Between the four legs of a mobile welding table, a shelf carries a 40 kg welding set and is the legs' only tie below the table's top, where a side push of 200 N may act about 550 mm higher up. The datum is the table's centre at the height of the legs' bolt holes: the legs are angles with inner faces at x = ±451.5 and y = ±224 mm and a root fillet of up to 7 mm, and each face has one 9 mm hole, at x = ±428.5 mm in the long sides and y = ±201 mm in the ends. The set is 450 mm high and must pass under an edge at z = 520 mm; the place is dry but sees sparks, and the yearly need is 3,000.

This is a tray and a brace in one, so I fold all four edges of a sheet down and bolt a flange to every leg face. The outside is 903 x 448 mm, to fit between the legs.

The sheet is 2 mm S235. With 40 kg spread over it, a strip across the width sags about 3.6 mm; at 1.5 mm thick it would be more than twice that. The flanges are 25 mm deep with the holes 13 mm below the face, which leaves 4.5 mm from hole to bend and 7.5 mm to the lower edge. The face then lies at z = 13 mm, with 507 mm above it for the set.

Each flange stops 8 mm short of the corner and the face is cut across there, so a 7 mm root fillet clears by 1 mm. With only eight holes and a simple outline, the blank is laser cut, then folded and powder coated.

CAD program (FreeCAD, mm):

```python
"""Shelf, its face at Z = 0, which is 13 mm above the brief's datum."""

import math

import FreeCAD as App
import Part
from FreeCAD import Vector

LENGTH = 915
WIDTH = 460
TOP_T = 3
LEG_T = 3
LEG_ROOT_R = 7  # the largest root fillet of the legs' rolled angle, which the shelf's corners clear
BOLT_HOLE = 9  # ISO 273 medium, for M8
BOLT_GAUGE = 26  # from the heel of the angle; a socket spanner on one nut passes the other bolt's tip
SHELF_FLANGE = 25
SHELF_T = 2  # its flanges are the legs' only brace
SHELF_BOLT_DROP = 13
SHELF_RELIEF = LEG_ROOT_R + 1  # each flange stops this far short of the corner
HEEL_X, HEEL_Y = LENGTH / 2 - TOP_T, WIDTH / 2 - TOP_T
SHELF_L, SHELF_W = 2 * (HEEL_X - LEG_T), 2 * (HEEL_Y - LEG_T)
BOLT_X, BOLT_Y = HEEL_X - BOLT_GAUGE, HEEL_Y - BOLT_GAUGE
length = SHELF_L
width = SHELF_W
depth = SHELF_FLANGE
t = SHELF_T
bolt_drop = SHELF_BOLT_DROP
relief = SHELF_RELIEF

fold = 2 * t
end, ear = max(fold, relief), fold - relief


def channel(across, along):
    """A folded channel along X, open below, with its top at Z = 0."""
    x = end - along / 2
    y = across / 2 - fold  # the centre of the fold

    def line(y1, z1, y2, z2):
        return Part.LineSegment(Vector(x, y1, z1), Vector(x, y2, z2)).toShape()

    def bend(side, r):
        d = r * math.sqrt(0.5)
        return Part.Arc(
            Vector(x, side * (y + r), -fold),
            Vector(x, side * (y + d), d - fold),
            Vector(x, side * y, r - fold),
        ).toShape()

    section = Part.Wire([
        line(-y - fold, -depth, -y - fold, -fold),
        bend(-1, fold),
        line(-y, 0, y, 0),
        bend(1, fold),
        line(y + fold, -fold, y + fold, -depth),
        line(y + fold, -depth, y + t, -depth),
        line(y + t, -depth, y + t, -fold),
        bend(1, t),
        line(y, -t, -y, -t),
        bend(-1, t),
        line(-y - t, -fold, -y - t, -depth),
        line(-y - t, -depth, -y - fold, -depth),
    ])
    return Part.Face(section).extrude(Vector(along - 2 * end, 0, 0))


long_channel = channel(width, length)
cross_channel = channel(length, width)
cross_channel.rotate(Vector(0, 0, 0), Vector(0, 0, 1), 90)

pieces = [cross_channel]
if ear > 0:  # below the folds, the flanges run on toward the corner
    for sx in (-1, 1):
        for sy in (-1, 1):
            for dx, dy, x, y in (
                (ear, t, length / 2 - fold + ear / 2, (width - t) / 2),
                (t, ear, (length - t) / 2, width / 2 - fold + ear / 2),
            ):
                corner = Vector(sx * x - dx / 2, sy * y - dy / 2, -depth)
                pieces.append(Part.makeBox(dx, dy, depth - fold, corner))
else:  # the face is cut across the corner, from fold to fold
    x, y = length / 2 - fold, width / 2 - fold
    c = relief - fold
    face = Part.Face(Part.makePolygon([
        Vector(x, c - y, 0),
        Vector(x, y - c, 0),
        Vector(x - c, y, 0),
        Vector(c - x, y, 0),
        Vector(-x, y - c, 0),
        Vector(-x, c - y, 0),
        Vector(c - x, -y, 0),
        Vector(x - c, -y, 0),
        Vector(x, c - y, 0),
    ]))
    pieces.append(face.extrude(Vector(0, 0, -t)))
part = long_channel.multiFuse(pieces).removeSplitter()

holes = []
for side in (-1, 1):
    holes.append(Part.makeCylinder(
        BOLT_HOLE / 2, 2 * length, Vector(-length, side * BOLT_Y, -bolt_drop), Vector(1, 0, 0)))
    holes.append(Part.makeCylinder(
        BOLT_HOLE / 2, 2 * length, Vector(side * BOLT_X, -length, -bolt_drop), Vector(0, 1, 0)))
for hole in holes:
    part = part.cut(hole)

result = part
Part.show(result)
```
